The upright of a school dissecting microscope guides the focusing post and carries the stage. Heights are from its foot, positions from its axis.

- Stands on a flat base. An M6 screw comes up the axis to 10.4 mm; two 3 mm pins stand 5 mm proud at 6.5 mm left and right.
- Stage frame rests at 86 mm, centred by its 20 mm hole (4.5 mm deep). Three M2.5 screws on a 13 mm radius, one at the rear, reach 4.2 mm below that level.
- A 16.95 mm post slides inside, down to 12.5 mm.
- A crosswise spindle (3.95 mm journals) lies at 47.5 mm, 11 mm behind the axis. Its pinion, 8.3 mm across and 7 mm wide over its shoulders, must reach the post. A bearing block presses it forward with 70 N, on two M3 screws 9.5 mm above and below.
- An M3 stop screw with locknut enters from the front at 47.5 mm and takes 143 N up or down.
- Hands put 20 N on the stage, 97 mm forward.
- 1,500 a year.

Nearly everything here is round about one axis, so the pillar is turned from 6061 aluminium and painted black, with the bore, the spigot, the spindle's seats, the window and all screw and pin holes kept bare: a coat of 0.03 mm a side would take 0.06 mm, more than the 0.05 mm of play that spigot and journals have. The bore is reamed to 17 mm for 0.05 mm of play, and the 24 mm shaft leaves a 3.5 mm wall.

Foot and head flare to 33 mm. The head needs that width for the M2.5 screws. At the foot, 20 N at 97 mm pulls on the M6 screw with 20 x 80.5 / 16.5 = 98 N, which its thread of about 7 mm bears easily. A 19.95 mm spigot, 4 mm high, centres the frame without standing through it.

At the back, two half seats open rearward, so the spindle drops in and its journals rest on the seats' floors. Between them a 7.2 x 11 mm window lets the pinion through to the post, with 0.1 mm of side play at each shoulder. Its corners have a 2 mm radius for the cutter. In front, a shallow spot face seats the locknut.

The part in CadQuery (millimetres):

```python
"""Pillar."""

import cadquery as cq
import math

PITCH = {2.5: 0.45, 3: 0.5, 4: 0.7, 6: 1, 8: 1, 12: 1}  # M8 and M12 are fine threads
BREAK = 0.3  # chamfer of small turned edges
PLAY = 0.05  # running fits, off the shaft
PILLAR_D, PILLAR_H = 24, 86
PILLAR_M = 6
PIN_D = 3
PIN_X = 6.5
PIN_DRILL = 5.5
FLARE_D, FLARE_NECK_D, BEAD_H, BEAD_R, COVE_H, COVE_R = 33, 26, 3, 6, 1.5, 2
FOOT_H, HEAD_H = 2.5, 6  # straight parts of the two flares
SPIGOT_D, SPIGOT_H = 20, 4  # centres the stage frame
BORE_D, BORE_DRILL, BORE_FLOOR = 17, 16.7, 10.5
SPINDLE_Y, SPINDLE_Z = 11, 47.5  # behind the pillar's axis, above its foot
WINDOW_W, WINDOW_H, WINDOW_R, WINDOW_FLOOR = 7.2, 11, 2, 5  # room for the pinion
NUT_SEAT_D, NUT_SEAT_DEEP = 8, 0.3  # spot face under the locknut
COLLAR_SCREW_R = 13
COLLAR_SCREW_FIRST = 90
COLLAR_TAP, COLLAR_DRILL = 5.2, 6.2  # depths in the pillar's head
SPINDLE_D = 4
BLOCK_M = 3
BLOCK_SCREW_Z = 9.5
JOURNAL_D = SPINDLE_D - PLAY
PINS = [(-PIN_X, 0), (PIN_X, 0)]


def rod(d, z0, z1):
    return cq.Workplane("XY", origin=(0, 0, z0)).circle(d / 2).extrude(z1 - z0)


def drill_point(d):
    return d / 2 / math.tan(math.radians(118 / 2))


def drilled(d, depth):
    """A blind hole down from z = 0, ending in the drill's point."""
    return (
        cq.Workplane("XZ")
        .polyline([(0, 0), (d / 2, 0), (d / 2, -depth), (0, -depth - drill_point(d))])
        .close()
        .revolve(360, (0, 0, 0), (0, 1, 0))
    )


def tap_drill(m):
    return round(m - PITCH[m], 2)


def tapped(m, tap_depth, drill_depth):
    """A blind thread down from z = 0."""
    return rod(m, -tap_depth, 0).union(drilled(tap_drill(m), drill_depth))


def flare(z, way):
    """Where the bead starts, meets the cove, and runs into the shaft, as (radius, z)."""
    return (FLARE_D / 2, z), (FLARE_NECK_D / 2, z + way * BEAD_H), (PILLAR_D / 2, z + way * (BEAD_H + COVE_H))


foot, head = flare(FOOT_H, 1), flare(PILLAR_H - HEAD_H, -1)
top = PILLAR_H + SPIGOT_H
pillar = (
    cq.Workplane("XZ")
    .moveTo(0, 0)
    .lineTo(FLARE_D / 2, 0)
    .lineTo(*foot[0])
    .radiusArc(foot[1], -BEAD_R)
    .radiusArc(foot[2], COVE_R)
    .lineTo(*head[2])
    .radiusArc(head[1], COVE_R)
    .radiusArc(head[0], -BEAD_R)
    .lineTo(FLARE_D / 2, PILLAR_H)
    .lineTo(0, PILLAR_H)
    .close()
    .revolve(360, (0, 0, 0), (0, 1, 0))
)
spigot = rod(SPIGOT_D - PLAY, PILLAR_H, top).faces(">Z").edges().chamfer(BREAK)
pillar = (
    pillar.union(spigot)
    .cut(rod(BORE_D, BORE_FLOOR + 1, top))
    .cut(drilled(BORE_DRILL, top - BORE_FLOOR).translate((0, 0, top)))
    .cut(rod(PILLAR_M, 0, BORE_FLOOR))
)

pin_hole = drilled(PIN_D, PIN_DRILL).rotate((0, 0, 0), (1, 0, 0), 180).val()
pillar = pillar.cut(
    cq.Workplane("XY").pushPoints(PINS).eachpoint(lambda loc: pin_hole.moved(loc), True)
)
collar_hole = tapped(2.5, COLLAR_TAP, COLLAR_DRILL).val()
pillar = pillar.cut(
    cq.Workplane("XY", origin=(0, 0, PILLAR_H))
    .polarArray(COLLAR_SCREW_R, COLLAR_SCREW_FIRST, 360, 3)
    .eachpoint(lambda loc: collar_hole.moved(loc), True)
)

# back: spindle bearing, pinion window and the block's screws
spindle_seat = (  # open toward the block; the journal lies on its floor
    cq.Workplane("YZ", origin=(0, SPINDLE_Y + SPINDLE_D - JOURNAL_D / 2, SPINDLE_Z))
    .slot2D(2 * SPINDLE_D, SPINDLE_D)
    .extrude(PILLAR_D / 2, both=True)
)
window = (
    cq.Workplane("XZ", origin=(0, WINDOW_FLOOR, SPINDLE_Z))
    .rect(WINDOW_W, WINDOW_H)
    .extrude(-PILLAR_D)
    .edges("|Y")
    .fillet(WINDOW_R)
)
block_screws = (
    cq.Workplane("XZ", origin=(0, 0, SPINDLE_Z))
    .pushPoints([(0, -BLOCK_SCREW_Z), (0, BLOCK_SCREW_Z)])
    .circle(BLOCK_M / 2)
    .extrude(-PILLAR_D)
)
pillar = pillar.cut(spindle_seat).cut(window).cut(block_screws)

# front: the stop screw and a seat for its nut
stop_screw = cq.Workplane("XZ", origin=(0, 0, SPINDLE_Z)).circle(3 / 2).extrude(PILLAR_D)
nut_seat = (
    cq.Workplane("XZ", origin=(0, -(PILLAR_D / 2 - NUT_SEAT_DEEP), SPINDLE_Z))
    .circle(NUT_SEAT_D / 2)
    .extrude(PILLAR_D / 2 + NUT_SEAT_DEEP)
)
pillar = pillar.cut(stop_screw).cut(nut_seat)

result = pillar
```
